An SFP+ module slides into a sheet-metal cage and gives off 1.5 W. Design the moving piece that carries this heat up through the cage's roof to a soft pad, 8 × 24 × 2 mm, under a cooling plate. Ten per card, 30,000 a year.

Heights above the board, in mm: module's top 8.85; roof 9.25 to 9.55; plate's underside 10.5. The roof's window is 8.4 wide and 33.6 long. At mid-length it widens to 11.2 over a length of 4.4. Neighbouring cages repeat every 14.87 mm.

The piece must rest on the module, let it enter and leave without catching, and stay put when the cage is empty. It should add no more than about 3 N to the pad's push, because the module's hand force is limited. It is dropped in from above before the plate goes on, and must not be able to go in wrongly.

One piece has to conduct, slide and spring, so I choose phosphor bronze strip, 0.25 mm thick, nickel-plated. At 30,000 a year it is blanked and formed in press tools.

The sole is 8 × 26 mm and hangs at 8.55 mm, so a module lifts it by 0.3 mm. Ramps of about 15° at both ends rise by 0.9 mm. Their tips lie above the roof's underside, so a module can't catch them going in or out.

Two ears, 4 mm long, pass through the wide part of the window and rest on the roof. They stop the shoe falling in and hold it against the module's drag. Both ends are alike, so it fits either way round.

Four leaves, 1.6 mm wide and 10.5 mm long from the ears' edges, reach up to the plate. Together they give 4 × 3 × 110,000 × 0.00208 / 10.5³ = 2.37 N/mm. They are bent about 0.5 mm further than they sit, so with a module in they press with 1.9 N. Across the leaves the shoe is 14.2 mm wide, 0.67 mm from its neighbour.

The part in CadQuery (millimetres):

```python
"""Heat shoe. A port's riding heat sink: its ears lie on the cage's roof, and its leaves bear on the plate above and press its sole on the module.

z = 0 is the sole's underside, which hangs 8.55 above the board while the cage is empty."""

import math

import cadquery as cq

BOARD_T = 2
BOARD_Z = 6
BOARD_TOP = BOARD_Z + BOARD_T
SFP_H = 8.95
CAGE_T = 0.3
SFP_TOP = SFP_H + 2 * CAGE_T
PORT_PAD = (8, 24, 2)
SHOE = (PORT_PAD[0], 26, 0.25)
SHOE_Z = 8.55
SHOE_RAMP = (3.4, 0.9)
SHOE_LEAF = (5.5, 7.1, 12.5)
SHOE_EAR = 4
WASHER_T = 0.5
SPACER_H = 10
PLATE_Z = BOARD_TOP + WASHER_T + SPACER_H


def folded(plane, path, t, r, start, end):
    """Sheet of thickness t, folded with inside radii r along its middle line, from start to end off the plane."""
    sheet = cq.Workplane(plane).workplane(offset=start)
    # Out along the left side of the middle line, and back along the other
    for side in (path, path[::-1]):
        points = [cq.Vector(*p) for p in side]
        runs = [(b - a).normalized() for a, b in zip(points, points[1:])]
        offsets = [cq.Vector(-d.y, d.x, 0) * (t / 2) for d in runs]
        first, last = points[0] + offsets[0], points[-1] + offsets[-1]
        sheet = sheet.moveTo(first.x, first.y) if side is path else sheet.lineTo(first.x, first.y)
        for i, corner in enumerate(points[1:-1]):
            setback = (r + t / 2) * math.tan(runs[i].getAngle(runs[i + 1]) / 2)
            bend_start = corner - runs[i] * setback + offsets[i]
            bend_end = corner + runs[i + 1] * setback + offsets[i + 1]
            sheet = sheet.lineTo(bend_start.x, bend_start.y).tangentArcPoint((bend_end.x, bend_end.y), relative=False)
        sheet = sheet.lineTo(last.x, last.y)
    return sheet.close().extrude(end - start)


def both_sides(corners):
    """Corners on the right, and back along their mirror images."""
    return corners + [(-x, *rest) for x, *rest in corners[::-1]]


(width, length, t), (run, rise), (inner, outer, reach) = SHOE, SHOE_RAMP, SHOE_LEAF
sole, ear, tips = t / 2, SFP_TOP - SHOE_Z + t / 2, PLATE_Z - BOARD_TOP - SHOE_Z - t / 2
shoe = folded("YZ", both_sides([(length / 2 + run, sole + rise), (length / 2, sole)]), t, 2 * t, -width / 2, width / 2)
shoe = shoe.union(
    folded("XZ", both_sides([(outer, ear), (width / 2 + 1, ear), (width / 2 + 0.4, sole)]), t, 2 * t, -SHOE_EAR / 2, SHOE_EAR / 2)
)
for s in (-1, 1):
    shoe = shoe.union(
        folded("YZ", both_sides([(reach, tips), (SHOE_EAR / 2 + 0.5, ear)]), t, 2 * t, *sorted((s * inner, s * outer)))
    )

result = shoe
```
